This piece is both the inner ring of a robot reducer's crossed roller bearing and the flange that drives the link. z = 0 is the face that the reducer's thin steel cup bolts to; the link's face is at z = 16.5.

- Cup, below z = 0: 14 H7 bore, 2 mm thick, then a 1 mm washer to be centred too. Eight M5 x 18 screws on a 24 mm circle, first at 22.5°; four 3 x 8 coiled pins on a 19 mm circle, first at 45°, flush with the cup's inner face and removable.
- Rollers: 4 mm, at 45° by turns, on a 50 mm circle at z = 5.5; the outer ring's bore is 51 mm.
- Seal lips for a 45 mm track, at z = 12.7 and 14.9.
- Link: eight M6 on a 32 mm circle, first at 0°, 9 mm of thread; 14 mm pin, 8 mm long; O-ring 40.64 x 1.14.

121 Nm, 9 kN axial, 90 Nm tilting. Grease must not escape. Yearly: 3,000.

Making bearing ring and flange one piece saves a joint in a very short space. The steel is 100Cr6, forged, then turned, drilled and tapped soft. Only the raceway and the seal track are induction hardened, the track to at least 45 HRC and about 1 mm deep, so that the lips wear no groove in it. The M6 holes lie 3.5 mm under the track, so the threads stay tough; raceway, seal track, pilots and faces are then ground.

The two screw circles interleave at 22.5°, which leaves 1.2 mm between M5 and M6 holes. At 121 Nm each M6 place carries about 950 N sideways.

A 3 mm spigot centres the cup and the washer. The pins sit in holes 6.3 mm deep, which run on at 2.8 mm to the output face, so a punch can drive them out. These holes and the M5 ones go through and need sealant.

The 14 mm recess for the link's pin continues as a 10 mm blind hole, which keeps the grease in. Round the face, a step 0.9 mm deep squeezes the link's 1.14 mm O-ring.

The model, in CadQuery:

```python
"""Output ring. The bearing's inner ring, and the output flange."""

from math import cos, radians, sin, sqrt, tan
import cadquery as cq

PITCH = {2.5: 0.45, 3: 0.5, 5: 0.8, 6: 1.0}  # of the metric threads
LEAD = 0.5  # lead-in chamfers
EDGE = 0.3  # broken edges
MOUTH = 0.2  # chamfer at the mouth of a hole
ROOT_R = 0.5  # radius at a turned shoulder
PILOT_PLAY = 0.01  # comes off each ground spigot
HOUSING_H = 22
TRACK_D = 45
RACE_D, RACE_Z = 50, 5
ROLLER_D = 4
RACE_PLAY = 0.01  # rollers are chosen by size to take it up, with a light preload
RACE_GAP = 0.5  # from the roller circle to each ring
LAND_D = RACE_D - 2 * RACE_GAP
VEE = (ROLLER_D + RACE_PLAY) / sqrt(2)  # from the roller circle to the root of a 90 degree raceway
RELIEF_W, RELIEF_H = 0.9, 0.1  # grinding relief at the root
OUTPUT_H = 16.5
FACE_D, FACE_STEP, STEP_R = 40.6, 0.9, 0.4  # the step takes the driven link's O-ring, 40.64 x 1.14
LAND_H = 10.5
OUTPUT_CIRCLE, OUTPUT_HOLES, OUTPUT_THREAD = 32, 8, 6
OUTPUT_THREAD_L, OUTPUT_DRILL_L = 9, 11.5
RECESS_D, RECESS_H, CENTRE_D = 14, 9, 10  # H7, for the driven link's pilot
CENTRE_H, DRILL_POINT = 14, 140  # the centre hole is blind, and keeps the grease in
CUP_CIRCLE = 24
CUP_SCREWS = 8
CUP_THREAD = 5
DOWEL_CIRCLE, DOWELS, DOWEL_D, PUNCH_HOLE_D = 19, 4, 3, 2.8  # the holes run on to the output face as drilled
DOWEL_SEAT_L = 6.3
CUP_BORE = 14  # H7
OUTPUT_SPIGOT_D, OUTPUT_SPIGOT_H = CUP_BORE - PILOT_PLAY, 3  # centres cup and clamp washer
HUB_OUT = 7.5
Z_HOUSING = HUB_OUT
Z_RING = Z_HOUSING + HOUSING_H
Z_RACE = Z_RING + RACE_Z
Z_FACE = 45.5
Z_OUTPUT = Z_FACE - OUTPUT_H


def polar(r, angle):
    return r * cos(radians(angle)), r * sin(radians(angle))


def angles(count, first=0):
    return [first + 360 * k / count for k in range(count)]


def spots(circle, count, first=0):
    """The centres of a hole circle."""
    return [polar(circle / 2, a) for a in angles(count, first)]


OUTPUT_SPOTS = spots(OUTPUT_CIRCLE, OUTPUT_HOLES)
CUP_SCREW_SPOTS = spots(CUP_CIRCLE, CUP_SCREWS, 180 / CUP_SCREWS)
DOWEL_SPOTS = spots(DOWEL_CIRCLE, DOWELS, 180 / DOWELS)


def half_section(corners):
    """A sketch to revolve about z, from corners (diameter, z). A third number chamfers the corner, or rounds it if negative."""
    points = [(c[0] / 2, c[1]) for c in corners]
    section = cq.Sketch().polygon(points + points[:1])
    for d, z, size in (c for c in corners if len(c) == 3):
        section.reset().vertices(cq.selectors.NearestToPointSelector((d / 2, z, 0)))
        if size > 0:
            section.chamfer(size)
        else:
            section.fillet(-size)
    return section.reset()


def tap_drill(thread):
    return thread - PITCH[thread]


def raceway(side, height):
    """Corners of a V raceway with its relief, upward; side is 1 in the outer ring and -1 on the output ring."""
    flank = [(RACE_GAP, VEE - RACE_GAP), (VEE - RELIEF_W / 2, RELIEF_W / 2), (VEE + RELIEF_H, RELIEF_W / 2)]
    return [(RACE_D + 2 * side * r, height + z) for r, z in [(r, -z) for r, z in flank] + flank[::-1]]


step, floor, bottom = OUTPUT_H - FACE_STEP, OUTPUT_H - RECESS_H, OUTPUT_H - CENTRE_H
section = half_section([
    (0, -OUTPUT_SPIGOT_H), (OUTPUT_SPIGOT_D, -OUTPUT_SPIGOT_H, EDGE), (OUTPUT_SPIGOT_D, 0, -ROOT_R),
    (LAND_D, 0, LEAD), *raceway(-1, Z_RACE - Z_OUTPUT), (LAND_D, LAND_H, EDGE), (TRACK_D, LAND_H, -ROOT_R),
    (TRACK_D, step, LEAD), (FACE_D, step, -STEP_R), (FACE_D, OUTPUT_H, MOUTH),
    (RECESS_D, OUTPUT_H, LEAD), (RECESS_D, floor, -ROOT_R), (CENTRE_D, floor, EDGE),
    (CENTRE_D, bottom), (0, bottom - CENTRE_D / 2 / tan(radians(DRILL_POINT / 2)))])
ring = cq.Workplane("XZ").placeSketch(section).revolve(360, (0, 0, 0), (0, 1, 0))

output_face = cq.Workplane("XY", origin=(0, 0, OUTPUT_H))
ring = (
    ring.copyWorkplane(output_face)
    .pushPoints(OUTPUT_SPOTS)
    .cskHole(OUTPUT_THREAD, OUTPUT_THREAD + 2 * MOUTH, 90, OUTPUT_THREAD_L)
    .pushPoints(OUTPUT_SPOTS)
    .hole(tap_drill(OUTPUT_THREAD), OUTPUT_DRILL_L)
    .pushPoints(DOWEL_SPOTS)  # the dowels are driven out through these
    .cskHole(PUNCH_HOLE_D, PUNCH_HOLE_D + 2 * MOUTH, 90, OUTPUT_H)
)

cup_face = cq.Workplane(cq.Plane((0, 0, 0), (1, 0, 0), (0, 0, -1)))
ring = ring.copyWorkplane(cup_face)
for places, d, depth in ((CUP_SCREW_SPOTS, CUP_THREAD, OUTPUT_H), (DOWEL_SPOTS, DOWEL_D, DOWEL_SEAT_L)):
    ring = ring.pushPoints(places).cskHole(d, d + 2 * MOUTH, 90, depth)

result = ring
```
